A pressure gauge is read at the front of a switchgear cabinet, but the gas tank that it watches lies well behind. This part carries the gauge and leads the gas to it.

Distances are from the outer face of the tank's front wall.
- The wall is 3 mm stainless steel with a 14.2 mm hole.
- The gauge's shoulder stands at 245 mm. Its male G1/4 thread is 12 mm long.
- A bonded seal, 20.6 mm across and 2 mm thick, goes under that shoulder.
- The gauge weighs about 0.2 kg and has no other support.
- The gas is SF6 at 0.4 bar over atmosphere. It is never topped up, so possible leaks must be few.
- There is 25 mm of free room all round the axis.
- 600 a year.

One piece from wall to gauge leaves only two places to seal: a weld at the tank and the bonded seal at the gauge. A pipe with fittings would add more.

It is turned from thick-walled 304 tube, 22 mm outside and 8 mm inside, so nobody has to drill a 250 mm deep hole. The steel matches the tank for welding.

A 14 mm spigot, 7 mm long, enters the wall's hole, and the shoulder behind it sets the stem square. The body is 243 mm long, which with the 2 mm seal puts the gauge at 245 mm. Its end face is wide enough for the 20.6 mm seal. The G1/4 thread is 13 mm deep, while the gauge enters only 10 mm, so the seal is clamped before the thread runs out.

The thread can't set the dial upright: the gauge comes tight wherever its thread happens to end, up to half a turn off. So gauge and seal are tightened into the stem first, and the stem is turned in the wall's hole until the dial is upright, and only then welded. The seal is then 243 mm from the weld and stays cool. A gauge that is replaced later stops at a chance angle again; it can only come off an emptied tank.

Stem and gauge hang from the wall with about 1.3 N m. In the spigot that is 1,300 / 241 mm³ = 5 MPa.

The part in build123d (millimetres):

```python
"""Gauge stem. It is welded to the tank with the gauge already tight in it, turned so that the dial is upright."""

from build123d import *

ZERO = (0, 0)
GAS_THREAD = 13.16  # G1/4
PITCH = {3: 0.5, 4: 0.7, 6: 1, 8: 1.25, 10: 1.5, 12: 1.75, GAS_THREAD: 1.337, 14: 1.5, 16: 2}
TAP_DRILL = {3: 2.5, 4: 3.3, 6: 5, 8: 6.8, 10: 8.5, 12: 10.2, GAS_THREAD: 11.8, 14: 12.5, 16: 14}
TANK_YS = (285, 777)
BONDED_SEAL = (13.7, 20.6, 2)
GAS_SPIGOT = 7
GAS_BORE = 8
GAS_THREAD_DEPTH = 13
GAUGE_SEAT = 40
GAUGE_STEM_H = TANK_YS[0] - GAUGE_SEAT - BONDED_SEAL[2]


def drill(spots, d, plane=Plane.XY, span=(-1500, 1500)):
    with BuildSketch(plane.offset(span[0])) as holes:
        with Locations(*spots):
            Circle(d / 2)
    extrude(holes.sketch, span[1] - span[0], mode=Mode.SUBTRACT)


def tapped(size, mouth, end, spots=(ZERO,), plane=Plane.XY):
    """Blind threads from the mouth to their end, drilled three pitches deeper."""
    beyond = 3 * PITCH[size] * (1 if end > mouth else -1)
    drill(spots, size, plane, sorted((mouth, end)))
    drill(spots, TAP_DRILL[size], plane, sorted((mouth, end + beyond)))


def turn(*profile, mode=Mode.ADD):
    """A closed (radius, z) profile, revolved about z; a third number rounds that corner."""
    with BuildSketch(Plane.XZ) as section:
        Polygon(*[p[:2] for p in profile], align=None)
        for r, z, radius in [p for p in profile if len(p) == 3]:
            fillet(section.vertices().sort_by_distance((r, z, 0))[0], radius)
    revolve(section.sketch, Axis.Z, mode=mode)


def stepped(*steps, start=0, lead=0.5):
    """A shaft along z from (diameter, z where it ends) steps, with a lead-in at both ends."""
    profile, z = [], start
    for d, end in steps:
        profile += [(d / 2, z), (d / 2, end)]
        z = end
    first, last = profile[0][0], profile[-1][0]
    turn((0, start), (first - lead, start), (first, start + lead), *profile[1:-1], (last, z - lead), (last - lead, z), (0, z))


d = 22
length = GAUGE_STEM_H

with BuildPart() as part:
    stepped((14, 0), (d, length), start=-GAS_SPIGOT)
    drill([ZERO], GAS_BORE)
    tapped(GAS_THREAD, length, length - GAS_THREAD_DEPTH)

result = part.part
```
